We need a pad between a lithium battery pack and the metal tray that carries it in the floor of an indoor robot. It should stop the pack from chafing and sliding, and keep pack and tray together when a technician lowers them.

Take the centre of the tray's flat upper face as datum. The pack is centred on it, 190 x 135 mm, with 4 mm rounded edges and a mass of 3.2 kg. Pack and pad pass through an opening of 195 x 140 mm. There is room for up to 3 mm between pack and tray.

Expect warmth from the pack, some damp, and constant small shocks from door sills. 200 a year.

The load is small: 3.2 kg is 31 N, and spread over the pad that is about 1.3 kPa. So the pad's work is grip and protection, and any soft sheet would carry it. I choose EPDM because it stands warmth, damp and age well.

A 2 mm sheet takes up small unevenness and stays inside the 3 mm of room. The outline is 186 x 131 mm, 2 mm inside the pack on every side, so no rubber edge sticks out to catch in the opening when the pack goes up or down. The corners have a 6 mm radius, so they do not start to peel. Both faces stay whole for the double-sided tape that joins pack and tray. On the tray it holds over the pad's full area, and on the pack over the flat underside, 182 x 127 mm inside the rounded edges. Ordinary tape peels from EPDM, so this must be a grade that its maker names for EPDM, with the primer that he asks for.

It is cut by laser from sheet. At 200 a year a cutting die is not needed.

The model, in build123d:

```python
"""Battery pad."""

from build123d import *

BATTERY = (190, 135, 72)
PAD_T = 2


def rounded(width, height, corner, at=(0, 0)):
    with BuildSketch() as outline:
        with Locations(at):
            RectangleRounded(width, height, corner) if 2 * corner < min(width, height) else SlotOverall(max(width, height), min(width, height), rotation=90 * (height > width))
    return outline.sketch.face()


def blank(outline, holes=(), windows=()):
    """What the laser cuts: an outline, round holes as (places, diameter), and windows."""
    with BuildSketch() as flat:
        add(outline)
        for places, d in holes:
            with Locations(*places):
                Circle(d / 2, mode=Mode.SUBTRACT)
        for window in windows:
            add(window, mode=Mode.SUBTRACT)
    return flat.sketch.face()


def pad_blank():
    return blank(rounded(BATTERY[0] - 4, BATTERY[1] - 4, 6))


flat = pad_blank()
thickness = PAD_T
taps = ()

with BuildPart() as piece:
    extrude(flat, amount=thickness, dir=(0, 0, 1))
    for places, d in taps:
        with Locations(*places):
            Hole(d / 2)

result = piece.part
```
